Crews change a microSD card through the underside of a camera head, where dust must stay out and a loose lid would soon be lost. We need 1,200 closures a year for it.

Take the slot's centre as datum, x along the slot. The wall is 1 mm thick, with an outer recess of 24 x 3.4 mm, round-ended and 0.4 mm deep. Through its floor go the slot, 14 x 2.4 mm with round ends, and a 1.5 mm hole at x = -10.3. At x = 10.4 a notch for a fingernail, 5 mm long, lies 0.3 mm below the recess's floor. The card is 11 x 1 mm and its end lies 0.2 mm below that floor. Behind the wall a card guide begins after 0.4 mm, within 6 mm of the centre. The closure is opened by nail, often with cold hands.

A closure that seals, bends open and stays attached can be one piece of silicone.

The plug is 14.2 x 2.6 mm, 0.2 mm over the slot each way, so it grips all round. A tapered bead, 0.3 mm proud of the slot and 0.4 mm thick, snaps behind the wall and just fits before the card guide. The card's end stands within the wall, so the plug is hollow, 12.6 x 1.4 mm, and closes round it. The hollow also lets the plug give as it goes in.

A strip 0.6 mm thick lies in the recess and stands 0.2 mm proud. At one end it is tethered by a 1.7 mm stem with a 2.3 mm tapered head, which is pushed through the small hole and holds behind the wall. The stem is 0.2 mm over its hole, like the plug; a stem only as thick as the hole would have no squeeze, and dust could creep past it into the head. The other end stops at x = 9.6, over the notch, so a nail gets under it.

It is pressed in a mould parted lengthwise, with a core for the hollow.

The part in build123d (millimetres):

```python
"""Card flap."""

from functools import cache
from build123d import *

SHELL_WALL = 1
CARD_SLOT = (14, 2.4)
CARD_RECESS = (24, 3.4)
CARD_RECESS_DEPTH = 0.4
FLAP_T, FLAP_PLAY, FLAP_GRIP, FLAP_BEAD, FLAP_HOLLOW = 0.6, 0.2, 0.2, (0.3, 0.4), (12.6, 1.4)  # bead: behind the wall, thick
ANCHOR_X, ANCHOR_D, ANCHOR_HEAD = -10.3, 1.5, (2.3, 0.7)  # tethers the flap; the diameter is its hole's
FLAP_TAB_END = 9.6
DOWN = (Align.CENTER, Align.CENTER, Align.MAX)


def level(z, sketch):
    return Pos(0, 0, z) * sketch


def oblong(sizes, x=0):
    with BuildSketch() as slot:
        with Locations((x, 0)):
            SlotOverall(*sizes)
    return slot.sketch


FLAP_WALL = SHELL_WALL - CARD_RECESS_DEPTH


def flap_hollow(depth):
    with BuildPart() as hollow:
        extrude(oblong(FLAP_HOLLOW), -depth)
    return hollow.part


@cache
def make_card_flap():
    """A hollow plug round the card's end, with a bead behind the wall; its strap hangs on an anchor, and a nail lifts its tab."""
    (slot_l, slot_w), (bead, bead_t), (head_d, head_h) = CARD_SLOT, FLAP_BEAD, ANCHOR_HEAD
    strap_end = (FLAP_PLAY - CARD_RECESS[0]) / 2
    with BuildPart() as flap:
        extrude(oblong((FLAP_TAB_END - strap_end, CARD_RECESS[1] - FLAP_PLAY), (FLAP_TAB_END + strap_end) / 2), FLAP_T)
        extrude(oblong((slot_l + FLAP_GRIP, slot_w + FLAP_GRIP)), -FLAP_WALL)
        extrude(level(-FLAP_WALL, oblong((slot_l + 2 * bead, slot_w + 2 * bead))), -bead_t, taper=40)
        add(flap_hollow(FLAP_WALL + bead_t), mode=Mode.SUBTRACT)
        with Locations((ANCHOR_X, 0, 0)):
            Cylinder((ANCHOR_D + FLAP_GRIP) / 2, FLAP_WALL, align=DOWN)
            with Locations((0, 0, -FLAP_WALL)):
                Cone(ANCHOR_D / 3, head_d / 2, head_h, align=DOWN)
    return flap.part


result = make_card_flap()
```
